The settling room of an EDM machine's oil unit takes back the whole work tank, 295 l, by gravity. This part forms its bottom, front and rear; flat side plates 653 mm apart close it.

Heights are above the shop floor, distances to the right of the left side plate.
- Surface about 1.0 m². The level swings between 170 and 465 mm.
- Lids lie on top at 580 mm. The bay allows 1840 mm of length.
- Five cross skids, 50 mm wide at 360 mm pitch, carry it; their tops are at 9.5 mm.
- Through the front: a return pipe 160 x 80 at 107 mm, 521 high, with a 4 mm seal all round; a grommet for a 90 mm hole at 277 mm, 520 high; G1 sockets for drain and sight glass, welded behind it, at 557 mm, 45 and 465 high.
- Mineral oil, 850 kg/m³.
- 50 a year.

A surface of 1.0 m² between plates 653 mm apart needs a length of about 1530 mm inside. The shell is 1543 mm long outside and well within the bay.

I bend bottom, front and rear from one sheet of 3.04 mm S235. The two corners across the tank are then bends, and the oil-tight seams run only along the side plates and round the sockets.

Oil 452 mm deep presses on the bottom with 0.0038 N/mm². Between skids 310 mm apart that gives at most 0.0038 x 310² / 8 = 46 N mm per mm of width, or 30 N/mm² in 3.04 mm sheet.

All openings are laser-cut in the front wall. The pipe's opening, 168 x 88 mm, and the 90 mm hole begin 12 and 10 mm above the highest oil level, so their rubber seals never stand under oil. Two 34 mm holes let G1 threads pass: the lower one for draining, the upper one for a sight glass at the full level.

The part in CadQuery (millimetres):

```python
"""Reservoir shell. x = 0 is the machine's middle, and the left side plate's inner face is at x = 343.04; the front wall's outer face is at y = 957, and z = 0 is the shop floor."""

import cadquery as cq

PLATE = 3.04  # tank, reservoir and plinth, 11 gauge
DEPTH = 2220
APRON_TOP = 568
BED_TOP = 470
GUTTER_Z = (BED_TOP + 6, APRON_TOP)
RETURN_X = 450
RETURN_Z = GUTTER_Z[0] + 45
RETURN_PIPE = (160, 80)
PIPE_WALL = 3
OIL_X = (340, 1002)
OIL_Y = (937, DEPTH - 2)
OIL_POST = 20
SUMP_X = (OIL_X[0] + PLATE, OIL_X[1] - 2 * PLATE)
SUMP_Y = (OIL_Y[0] + OIL_POST, 2500)
SUMP_FOOT = 9.53
SUMP_TOP = 580
LID_PORT = (620, 1540)
HOSE_Z = 520
HOSE_PORT = 90
RETURN_SEAL = 4  # between the return pipe and its hole
BUNG_X = 900
BUNG_Z = 45
SIGHT_Z = 465  # the level with the work tank empty
OIL_HOLES = dict(socket=34, key=50, pump=135, chiller=250)
BEND = round(PLATE)  # inner radius: the thickness in whole mm


def extent(span):
    return span[1] - span[0]


def trough(inset, r):
    """A block up to the sump's top, inset at its front, back and foot, with its lower long edges rounded."""
    return (
        cq.Workplane("XY", origin=(SUMP_X[0], SUMP_Y[0] + inset, SUMP_FOOT + inset))
        .box(extent(SUMP_X), extent(SUMP_Y) - 2 * inset, SUMP_TOP - SUMP_FOOT - inset, centered=False)
        .edges("|X and <Z")
        .fillet(r)
    )


# Sheet bent up at the front and back
shell = trough(0, BEND + PLATE).cut(trough(PLATE, BEND))

# Holes in the front wall, drawn in (x, z)
front = cq.Workplane("XZ", origin=(0, SUMP_Y[0], 0))
return_hole = (
    front.center(RETURN_X, RETURN_Z)
    .rect(RETURN_PIPE[0] + 2 * RETURN_SEAL, RETURN_PIPE[1] + 2 * RETURN_SEAL)
    .extrude(-PLATE)
    .edges("|Y")
    .fillet(2 * PIPE_WALL + RETURN_SEAL)
)
hose_hole = (  # lines, above the oil
    cq.Workplane("XZ", origin=(LID_PORT[0], SUMP_Y[0], HOSE_Z))
    .circle(HOSE_PORT / 2)
    .extrude(-PLATE)
)
socket_holes = (
    cq.Workplane("XZ", origin=(0, SUMP_Y[0], 0))
    .pushPoints([(BUNG_X, BUNG_Z), (BUNG_X, SIGHT_Z)])
    .circle(OIL_HOLES["socket"] / 2)
    .extrude(-PLATE)
)

result = shell.cut(return_hole).cut(hose_hole).cut(socket_holes)
```
